This is the load-bearing rail of a short strut support, 41.3 mm square outside and at most 340 mm long, with one side open. Channel nuts 35 x 20 mm enter its 22.2 mm mouth and turn to bear on two edges 7 mm in from the open face; sprung end covers press on the side walls, which must be 35.8 mm apart over the middle 15 mm of their height. M12 anchors with 24 mm washers hold the closed side on a 50 mm grid, up to 250 mm apart and each up to 4 mm off along the rail, and one nut midway hangs 4 kN; 200,000 rails a year must weigh under 0.88 kg each and last 20 years in damp rooms of class C3.

At 61 km a year the section is roll formed, from S235 strip with the slots already punched. The wall is 2.5 mm. Thinner steel bends too easily at the lips, and at 3 mm the two outside bend radii no longer fit in the 9.55 mm shoulder.

Six slots, 25 x 13 mm clear, follow the 50 mm grid and let an M12 bolt move 6.5 mm either way. The first is 17 mm from the end, so a washer 4 mm off its mark still sits on steel. They are punched 0.3 mm larger, because the cut length is hot-dip galvanised to protect its edges too.

Two bands 0.25 mm deep bring the side walls from 36.3 to 35.8 mm apart where the end covers press. Even with a slot at midspan, bending gives 250 Nm / 2,870 mm³ = 87 MPa. The lips under a single nut remain to be tested.

CAD program (CadQuery, mm):

```python
"""Channel. Runs along +x from its end, with the back up."""

import cadquery as cq

SIDE = 41.3
WALL = 2.5
LENGTH = 305
BEND_R = 2
MOUTH = 22.2  # between the lips
LIP = 7  # from the shoulder to the edge that the nut bears on
INSIDE = SIDE / 2 - WALL  # from the axis to the inner faces of back and walls
LIP_EDGE = SIDE / 2 - LIP  # from the axis down to the lips' edges
BAND_W, BAND_RAMP, BAND_DEPTH = 16, 3, 0.25
SLOTS = 6
SLOT_L, SLOT_W = 25, 13  # clear, once galvanised
ZINC_ROOM = 0.3  # punched so much larger
SLOT_PITCH = 50
FIRST_SLOT = 17  # from the end to its middle
SLOT_X = [FIRST_SLOT + i * SLOT_PITCH for i in range(SLOTS)]


def band(face):
    """The band's corners on a wall's face, from the back toward the lip."""
    flat = BAND_W / 2
    return [(face, flat + BAND_RAMP), (face - BAND_DEPTH, flat),
            (face - BAND_DEPTH, -flat), (face, -flat - BAND_RAMP)]


half, mouth = SIDE / 2, MOUTH / 2
outer = [(half, half), (half, -half), (mouth, -half)]
inner = [(INSIDE, INSIDE), (INSIDE, -INSIDE), (mouth + WALL, -INSIDE)]
outside = [(0, half), outer[0], *band(half), *outer[1:], (mouth, -LIP_EDGE)]
inside = [(0, INSIDE), inner[0], *band(INSIDE), *inner[1:], (mouth + WALL, -LIP_EDGE)]

channel = cq.Workplane("YZ").polyline([*outside, *reversed(inside)]).close().extrude(LENGTH)
for corners, radius in ((outer, BEND_R + WALL), (inner, BEND_R)):
    for y, z in corners:
        bend = cq.selectors.NearestToPointSelector((LENGTH / 2, y, z))
        channel = channel.edges(bend).fillet(radius)
channel = channel.mirror("XZ", union=True)

# Slots in the back
slots = (
    cq.Workplane("XY")
    .workplane(offset=INSIDE)
    .pushPoints([(x, 0) for x in SLOT_X])
    .slot2D(SLOT_L + ZINC_ROOM, SLOT_W + ZINC_ROOM)
    .extrude(WALL)
)

result = channel.cut(slots)
```
